A bought stud roller is bolted through the 6 mm flange of a steel channel, and its nut needs something to tighten against. The roller's eccentric collar, 24 mm in diameter, fills the hole in the flange and sticks out 12 mm on the nut's side. The M20 x 1.5 nut is 30 mm across its flats and 10 mm high, and sits 1 mm off the collar's axis. The stud ends 35 mm beyond the flange. Beside the collar's axis, the channel's back is 24.9 mm away. This piece carries the nut's clamping force, about 10 kN, past the collar and into the flange. The collar must still turn while the roller is being set. Quantity: 48 a year, indoors.

Tightened straight onto the flange, the nut would meet the collar first and clamp nothing. A plain ring around the collar solves that.

It is 16 mm long, so the nut stops 4 mm clear of the collar's end and the stud still fills the 10 mm nut. The 24.5 mm bore leaves the collar free to turn during setting. The outside is 34 mm, which supports the nut's flats even with its 1 mm offset, and stays 7.9 mm from the channel's back.

The ring has 436 mm² of section, so 10 kN gives 23 MPa and S235 is enough. It is turned from bar and parted off, with a 0.5 mm chamfer at the nut's end, then zinc plated.

CAD program (OpenSCAD, mm):

```openscad
// Roller spacer.

$fn = 96;

SPACER_L = 16;
ECCENTRIC_D = 24;

// [diameter, z]
outside = [[34, 0], [34, SPACER_L - 0.5], [33, SPACER_L]];
inside = [[ECCENTRIC_D + 0.5, SPACER_L], [ECCENTRIC_D + 0.5, 0]];

module half_section() {
    polygon([for (p = concat(outside, inside)) [p[0] / 2, p[1]]]);
}

rotate_extrude() half_section();
```
